A sprung pin locks the clutch of a hand gearbox. To free it, the user pulls the pin up by 4.5 mm and holds it there while the other hand swings a lever. Please design the knob for that pin: 2,000 a year, for damp rooms and gloved or greasy fingers, with a pull of up to 100 N.

Heights are from the gearbox cover, with the pin at rest. The pin's 4 mm stem ends in a shoulder at 8 mm, and an M3 stud stands 6 mm above that. The stem comes out of a fixed guide, 14 mm in diameter and 4.5 mm high. The underside of a plate hangs at 33 mm, its edge about 10 mm behind the pin's axis, so fingers come from the front and sides. The lever swings up in front: with the clutch free, its 6.35 mm bar lies across, 26.4 mm ahead of the pin's axis and 16 mm above the cover, and fingers can then come only from the left, over the cover's edge. The knob must stay below that plate when it is pulled up.

Fingers pull upward here, so they need an edge to hook under more than a large top. The knob therefore has a 10 mm neck below an 18 mm head, which gives a ledge 4 mm wide all round. The ledge is 15 mm above the cover, 10.5 mm over the guide, so fingertips fit beneath it. With the lever up, though, its bar leaves only 26.4 - 3.2 - 9 = 14 mm in front of the head, too little for a gloved finger, and one held there as the lever comes up can be pinched. The ledge is open on the left as well, so the user manual must say to pull the knob from that side. The rim is knurled for greasy hands.

The top is at 20.5 mm, and at 25 mm when pulled, which leaves 8 mm below the plate.

The form is round throughout, so it is turned from bar in one clamping. Stainless 303 cuts cleanly and needs no coating in the damp.

An M3 thread, 7.5 mm deep, takes the 6 mm stud with room to spare, so the foot lands firmly on the stem's shoulder. A pull of 100 N puts only 100 / 4.2 mm² = 24 MPa on the undercut at the stud's foot. The hole is blind, so the top stays closed and smooth.

The part in CadQuery (millimetres):

```python
"""Plunger knob. Its rim is knurled, which is not drawn."""

import cadquery as cq

KNOB_D, KNOB_NECK, KNOB_FOOT, KNOB_UNDER, KNOB_TOP = 18, 10, 8, 15, 20.5
TAP_D, TAP_DEPTH, TAP_PITCH, RUN_OUT = 3, 7.5, 0.5, 2.5  # tapped, and drilled RUN_OUT pitches deeper


def knob_profile():
    r, neck = KNOB_D / 2, KNOB_NECK / 2
    return [(neck - 0.5, KNOB_FOOT), (neck, KNOB_FOOT + 0.5), (neck, KNOB_UNDER), (r - 0.7, KNOB_UNDER), (r, KNOB_UNDER + 0.7), (r, KNOB_TOP - 0.7), (r - 0.7, KNOB_TOP)]


foot = cq.Workplane("XY", origin=(0, 0, KNOB_FOOT))
knob = (
    cq.Workplane("XZ")
    .polyline([(0, KNOB_FOOT), *knob_profile(), (0, KNOB_TOP)])
    .close()
    .revolve(360, (0, 0, 0), (0, 1, 0))
    .cut(foot.circle(TAP_D / 2).extrude(TAP_DEPTH))
    .cut(foot.circle((TAP_D - TAP_PITCH) / 2).extrude(TAP_DEPTH + RUN_OUT * TAP_PITCH))
)

result = knob
```
